- Top of a sealed robot body, which it stiffens against twist, and its load deck: 490 N spread over 420 x 300 mm, in front of the control panel.
- Datum: middle of the body; x across, y rearward. The body is 384 x 695 mm.
- It screws to M5 nuts at (±177, ±271.5) and (±177, ±327.5), which stand 3.5 mm above the rim.
- Rubber rests of the same height: (±173, 0 and ±150) and (±90, ±258.5).
- Cable clips on the battery, about 100 mm to either side of the middle, stand 6.7 mm below the plate. Nearer the middle, slack cables lie 4 mm below it.
- A hollow seal runs round outside the screws and pushes up with 0.06 N/mm. Bonded seals under the heads of these screws and the panel's keep rain out of their holes.
- A control panel, 88 x 122 mm, centred at (0, 190), is held from above by M4 screws at (±37, ±54.5) from its middle. Its controls hang down within ±36 x ±50 mm, with 10 mm cut off each corner.
- Two people lift the robot, so mass counts.
- Rain, dust and sun; 100 a year.

A flat plate is enough here, because the rests carry it near its edges. I choose 3 mm 5052 aluminium, laser-cut and powder coated. It weighs about 2.1 kg; 2 mm steel would weigh about 4 kg.

Between the side rests the span is 346 mm. The load, 300 mm wide, gives 490 x (346 / 4 - 300 / 8) = 24,000 N mm over a 420 mm strip, or 38 MPa, far below yield. Stiffness decides: the middle sags about 4.5 mm. Over the cable clips it is about 3 mm, of the 6.7 mm there. In the middle the plate can press the cables down by about 0.5 mm; they are slack and give way.

The plate covers the body's full 384 x 695 mm. Eight 6 mm holes take the M5 screws. They sit in pairs at the corners, and the soft seal allows the long gap between them.

Through these screws the plate closes the body, 92 mm deep, to a box. When the loaded robot, 106 kg, stands on two diagonal wheels, each carries 520 N at 323 mm from the middle, which twists the box with 168 N m. That is 168,000 / (2 x 384 x 92) = 2.4 N/mm round it: under 1 MPa in the plate, and about 470 N a screw. Tightened to 4 kN, each screw holds that by friction.

The panel's opening is 75 x 103 mm, with its corners cut off by 12 mm. A square corner would come within about 3 mm of each screw's centre and leave no land for the gasket. Four 5.4 mm holes take clinch nuts for the panel's screws.

The model, in CadQuery:

```python
"""Lid. Screwed down on eight weld nuts, it closes the box and takes its twist."""

import cadquery as cq

DECK_L, DECK_W = 695, 384
CORNERS = {"front left": (1, -1), "rear left": (1, 1), "rear right": (-1, 1), "front right": (-1, -1)}
LID_T = 3
LID_R = 2
LID_HOLE = 6
LID_SCREWS = [(a * (DECK_W / 2 - 15), b * (DECK_L / 2 - end)) for a, b in CORNERS.values() for end in (20, 76)]
CLINCH_HOLE = {3: 4.2, 4: 5.4}  # by thread; the lid uses only M4, for its clinch nuts
PANEL_Y = 190
PANEL_T = 3
PANEL_SCREWS = [(a * 37, b * 54.5) for a, b in CORNERS.values()]
HATCH_W, HATCH_L, HATCH_CORNER = 75, 103, 12  # the lid's opening under the panel

hatch = (
    cq.Workplane("XY")
    .box(HATCH_W, HATCH_L, LID_T, centered=(True, True, False))
    .edges("|Z")
    .chamfer(HATCH_CORNER)
    .edges("|Z")
    .fillet(PANEL_T)
    .translate((0, PANEL_Y, 0))
)

lid = (
    cq.Workplane("XY")
    .box(DECK_W, DECK_L, LID_T, centered=(True, True, False))
    .edges("|Z")
    .fillet(LID_R)
    .faces(">Z")
    .workplane(origin=(0, 0, 0))
    .pushPoints(LID_SCREWS)
    .hole(LID_HOLE)
    .cut(hatch)
    .faces(">Z")
    .workplane(origin=(0, PANEL_Y, 0))
    .pushPoints(PANEL_SCREWS)
    .hole(CLINCH_HOLE[4])
)

result = lid
```
